Needed, 1,200 times a year: the shaft between two belt stages in a robot's wrist drive, with 2.3 N·m at peak. Datum is the lower face of an 18-tooth steel pinion, 13 mm wide with a 10 mm bore and 14 mm across its tooth roots; its belt, 19 mm across its back there, pulls with 260 N and must be kept from climbing past 13 mm. Two bearings of 10 mm bore and 5 mm width start 6.5 and 13 mm below the datum, each with a 1.5 mm ring above it, and are held by a 7 mm clip, above a floor at 16.3 mm. The larger pulley has a 3 mm web with a 10 mm bore and four M3 screws on a 19 mm circle, and its web seats 17 mm above the datum, inside a 27 mm recess in the pulley's underside.

Seats, flange and stub share one axis, so the shaft is turned, from C45, with the journal and pinion seat ground.

The pinion has only 2 mm of wall over its bore. A standard keyway would cut 1.4 mm of that, so the pinion is shrunk on a 10.024 mm seat with retaining compound and cross-pinned through a 2 mm hole, which is drilled through both once the pinion has gripped. The journal below is 10.004 mm, so the heated pinion slides over it before it grips.

A 26 mm flange, from 13 to 17 mm up, does two jobs. Its underside stands 3.5 mm beyond the belt's back and guides it; its top seats the pulley, with four M3 threads through 4 mm of steel and a 3 mm stub to centre it.

The belt bends the shaft at the upper bearing with 260 N x 10.5 mm = 2.7 N·m, 28 MPa on 10 mm. The clip's groove lies below both bearings, where no torque passes.

The model, in FreeCAD:

```python
"""Countershaft, with z from the robot's floor: the datum, the pinion's lower face, is at z = 215. The pinion is shrunk on under its flange with retaining compound, and cross-pinned. The pin alone shears at 14 N m, against 2.3 at the roll's peak, where it bears with 150 MPa."""

import math

import FreeCAD as App
import Part
from FreeCAD import Vector

EDGE = 0.3
FIT = 0.04  # half of it comes off the stub's diameter
OUTPUT_BELT_Z = 215
OUTPUT_FACE_W = 13
SHAFT_FLANGE_Z = OUTPUT_BELT_Z + OUTPUT_FACE_W  # the countershaft's flange keeps the output belt off the counter pulley and the input belt
JOURNAL = 10
LOWER_BEARING_Z = 202
JOURNAL_SEAT = JOURNAL + 0.004
PINION_SEAT = JOURNAL + 0.024
PINION_PIN_D = 2
PINION_PIN_Z = OUTPUT_BELT_Z + OUTPUT_FACE_W / 2
SHAFT_LOW = 199.2
SHAFT_FLANGE_D, SHAFT_FLANGE_T, COUNTER_CIRCLE, COUNTER_WEB, CLIP_D, CLIP_GROOVE, END_PLAY = 26, 4, 19, 3, 7, 0.95, 0.15


def circle_of(diameter, count, start=0):
    angles = [math.radians(start + 360 * k / count) for k in range(count)]
    return [(diameter / 2 * math.cos(a), diameter / 2 * math.sin(a)) for a in angles]


COUNTER_SCREWS = circle_of(COUNTER_CIRCLE, 4, 45)


def turned(*profile):
    """A profile of (radius, z) points revolved about z."""
    points = [Vector(r, 0, z) for r, z in profile]
    face = Part.Face(Part.makePolygon(points + points[:1]))
    return face.revolve(Vector(0, 0, 0), Vector(0, 0, 1), 360)


SHAFT_FACE = SHAFT_FLANGE_Z + SHAFT_FLANGE_T
CLIP_Z = LOWER_BEARING_Z - END_PLAY - CLIP_GROOVE
SHAFT_TOP, STUB_D = SHAFT_FACE + COUNTER_WEB, JOURNAL - FIT / 2

r, seat, flange, stub, c, clip = JOURNAL_SEAT / 2, PINION_SEAT / 2, SHAFT_FLANGE_D / 2, STUB_D / 2, EDGE, CLIP_Z + CLIP_GROOVE
shaft = turned((0, SHAFT_LOW), (r - c, SHAFT_LOW), (r, SHAFT_LOW + c), (r, CLIP_Z), (CLIP_D / 2, CLIP_Z), (CLIP_D / 2, clip), (r, clip),
               (r, OUTPUT_BELT_Z), (seat, OUTPUT_BELT_Z), (seat, SHAFT_FLANGE_Z), (flange, SHAFT_FLANGE_Z), (flange, SHAFT_FACE),
               (stub, SHAFT_FACE), (stub, SHAFT_TOP - c), (stub - c, SHAFT_TOP), (0, SHAFT_TOP))
holes = [Part.makeCylinder(3 / 2, SHAFT_FLANGE_T, Vector(x, y, SHAFT_FLANGE_Z)) for x, y in COUNTER_SCREWS]
holes.append(Part.makeCylinder(PINION_PIN_D / 2, 2 * JOURNAL, Vector(-JOURNAL, 0, PINION_PIN_Z), Vector(1, 0, 0)))

result = shaft.cut(holes)
Part.show(result)
```
